This lid closes a motor controller from below, on a drone that sprays pesticides. 16,000 a year.

Datum: the centre of the case's main rectangle, on its downward rim; x toward the motor, z up into the case.
- The case is 144 × 74 mm, with a nose 44 mm wide that reaches x 79.
- A foam gasket lies on the rim, 2 mm free, and should be squeezed to 1.4 mm.
- The circuit board's underside is at z 13.6. It is 1.6 mm thick, with M3 threads in the case directly above it at x ±62, y ±27. Board and lid share these four screws, put in from below.
- A supply socket, 30 × 22 mm with 4 mm corners, comes down through the lid at x −39, y 0. Its flange seals on the lid's inside with another gasket.
- The arm's flat seat lies at z −3.4, under both long sides of the lid; nothing may stand below it.

Four screws must clamp the board and also close the lid, so the lid gets four posts that reach up to the board. They are 15 mm high on a 2 mm plate. When the screws are tight, the posts stand on the board and the board on the case. That stops the lid exactly where the gasket is 1.4 mm thick, however hard someone tightens.

The posts are 11.4 mm across at the root and bored 7.8 mm from below. The screw heads sit deep inside on a 1.9 mm floor, clear of the arm's seat, and short screws are enough. As these holes lie inside the gasket, the bores have room for a sealing washer under each head.

The plate follows the case's outline, with an opening 0.3 mm larger than the socket at the underside and, through its draft, 0.16 mm larger at the inside.

Even in glass-filled nylon, a 2 mm plate can't press the foam evenly over the 124 mm between posts by itself: ordinary gasket foam would bow it by some 0.2 to 0.5 mm, out of a squeeze of 0.6 mm. The arm's seat backs its long sides, so the seal can be relied on only once the controller is screwed to the arm. Everything draws in one direction, so the mould needs no slides.

The model, in build123d:

```python
"""Controller lid. Closes the case on its gasket. Here z = 0 is the lid's underside, 3.4 mm below the datum on the case's rim."""

from math import radians, tan
from build123d import *

ADD = Mode.ADD
CUT = Mode.SUBTRACT
BOTH = (1, -1)
DRAFT = 1
CABLE_X = -182
ESC_X = -143
ESC_L = 144
ESC_W = 74
ESC_POSTS = (62, 27)
ESC_LID_T = 2
ESC_BOARD_Z = 17
AXES = {"X": Plane.YZ, "Y": Plane.XZ, "Z": Plane.XY}


def outline(corners):
    """A face through corners (u, v) or (u, v, radius)."""
    area = sum(a[0] * b[1] - a[1] * b[0] for a, b in zip(corners, [*corners[1:], corners[0]]))
    with BuildSketch() as sketch:
        Polygon(*[c[:2] for c in corners[::1 if area > 0 else -1]], align=None)
        for u, v, radius in (c for c in corners if len(c) > 2 and c[2]):
            fillet(sketch.vertices().sort_by_distance((u, v, 0))[0], radius)
    return sketch.face()


def rect(u0, u1, v0, v1, radius=0):
    return [(u0, v0, radius), (u1, v0, radius), (u1, v1, radius), (u0, v1, radius)]


def oblong(length, width, radius=0, at=(0, 0)):
    return rect(at[0] - length / 2, at[0] + length / 2, at[1] - width / 2, at[1] + width / 2, radius)


def across_u(corners):
    """Half an outline, completed by its image in the u axis."""
    return corners + [(c[0], -c[1], *c[2:]) for c in corners[::-1] if c[1]]


def four(u, v):
    return [(a * u, b * v) for a in BOTH for b in BOTH]


def station(along, start, end):
    """The plane at start that faces end. Sketches lie in (y, z) along X, (x, z) along Y and (x, y) along Z; the second value is the sign of v."""
    base, sign = AXES[along], -1 if along == "Y" else 1
    way = sign if end > start else -sign
    return Plane(base.z_dir * sign * start, base.x_dir, base.z_dir * way), way


def prism(corners, start, end, draft=0, along="Z", mode=ADD, edge=0):
    """Extrudes an outline from start to end, narrowing by the draft; edge rounds its far end."""
    plane, way = station(along, start, end)
    solid = Solid.extrude(outline([(c[0], way * c[1], *c[2:]) for c in corners]), (0, 0, abs(end - start)))
    if draft:
        solid = solid.draft(solid.faces().sort_by(Axis.Z)[1:-1], Plane.XY, draft)
    if edge:
        solid = solid.fillet(edge, solid.faces().sort_by(Axis.Z)[-1].edges())
    return add(plane * solid, mode=mode)


def pegs(spots, d, start, end, draft=0, along="Z", mode=ADD):
    """Round bosses or holes, d across at start."""
    plane, way = station(along, start, end)
    height = abs(end - start)
    peg = Solid.make_cone(d / 2, d / 2 - height * tan(radians(draft)), height) if draft else Solid.make_cylinder(d / 2, height)
    return add([plane * Pos(u, way * v) * peg for u, v in spots], mode=mode)


ESC_NOSE = ESC_L / 2 + 7
NOSE_W = 44
POST_FLOOR = 1.9
SUPPLY_X = CABLE_X - ESC_X
SUPPLY_BODY = (30, 22, 4)


def controller_plan(inset):
    end, half = ESC_L / 2 - inset, ESC_W / 2 - inset
    return across_u([(-end, half, max(4 - inset, 1)), (end, half, max(4 - inset, 1)), (end, NOSE_W / 2 - inset), (ESC_NOSE - inset, NOSE_W / 2 - inset, max(4 - inset, 1))])


with BuildPart() as lid:
    prism(controller_plan(0), 0, ESC_LID_T, 2)
    pegs(four(*ESC_POSTS), 11.4, ESC_LID_T, ESC_BOARD_Z, DRAFT)
    pegs(four(*ESC_POSTS), 7.8, 0, ESC_BOARD_Z - POST_FLOOR, DRAFT, mode=CUT)
    pegs(four(*ESC_POSTS), 3.4, 0, ESC_BOARD_Z, mode=CUT)
    prism(oblong(SUPPLY_BODY[0] + 0.3, SUPPLY_BODY[1] + 0.3, SUPPLY_BODY[2], (SUPPLY_X, 0)), 0, ESC_LID_T, 2, mode=CUT)

result = lid.part
```
